A 100 W servo motor in a robot's elbow drives a shaft above it by toothed belt. The motor needs a mount that lets the belt be tensioned and then stays put.

All positions are from the motor's shaft, seen from the pulley's side, with the belt running upward, 6° off vertical.

- Motor: 40 mm square, 30 mm pilot, 2.5 mm high; four M3 × 8 screws on a 46 mm circle at 45°, through its 5 mm foot.
- The casting has metal on the right side only: two M4 threads, 29 mm to that side, one 9 mm below and one 11 mm above the shaft.
- Room: 37.8 mm to that side, 21 mm to the other, 22.3 mm below, tensioning included.
- Take-up: 1.5 mm each way, up and down.
- Belt pull on the shaft: 52 N.
- 1,500 a year.

With threads on one side only, the mount is a flat plate that reaches past the motor: 57 × 40 mm, 37 mm to the threaded side and 20 mm to the other, flush with the motor. At the bottom of its travel it is 21.5 mm below the shaft, inside the 22.3 mm allowed.

It is laser-cut from 4 mm S235, tapped in a jig and zinc plated. The motor's screws leave 8 − 5 = 3 mm in the thread, one diameter, which is acceptable in steel.

Two slots, 4.5 mm wide, run upward, within 6° of the belt, and give ±1.5 mm. The belt's 52 N acts 29 mm from them, a moment of 1.5 N m; over the 20 mm between the screws that is 75 N across each slot. With each screw's half of the pull, 26 N along the slot, it makes 80 N, easily held by friction. The pilot hole is 30.3 mm, since the belt's tension sets the position, not the fit.

The model, in CadQuery:

```python
"""Motor bracket 4. The origin is on the motor's axis, in the face toward the pulley. The motor lies against z = 4, and its shaft points down through the plate.
Seen from the pulley's side, y is up and the slots, toward -x, are on the right."""

import cadquery as cq

CLEARANCE = {3: 3.4, 4: 4.5, 5: 5.5, 6: 6.6, 8: 9, 10: 11, 12: 13.5}

# An AC servo motor with brake and absolute encoder
MOTOR_100_PILOT, MOTOR_100_PCD, MOTOR_100_M = 30, 46, 3

PLATE = 4  # thickness
BRACKET_4_SLOTS, BELT_TAKE_UP = [(-29, -9), (-29, 11)], 1.5

result = (
    cq.Workplane("XY")
    .center((20 - 37) / 2, 0)
    .rect(20 + 37, 40)
    .extrude(PLATE)
    .edges("|Z")
    .fillet(5)
    .faces(">Z")
    .workplane(origin=(0, 0, 0))
    .pushPoints([(0, 0)])
    .hole(MOTOR_100_PILOT + 0.3)
    .pushPoints(BRACKET_4_SLOTS)
    .slot2D(2 * BELT_TAKE_UP + CLEARANCE[4], CLEARANCE[4], 90)
    .cutThruAll()
    .polarArray(MOTOR_100_PCD / 2, 45, 360, 4)
    .hole(MOTOR_100_M)
)
```
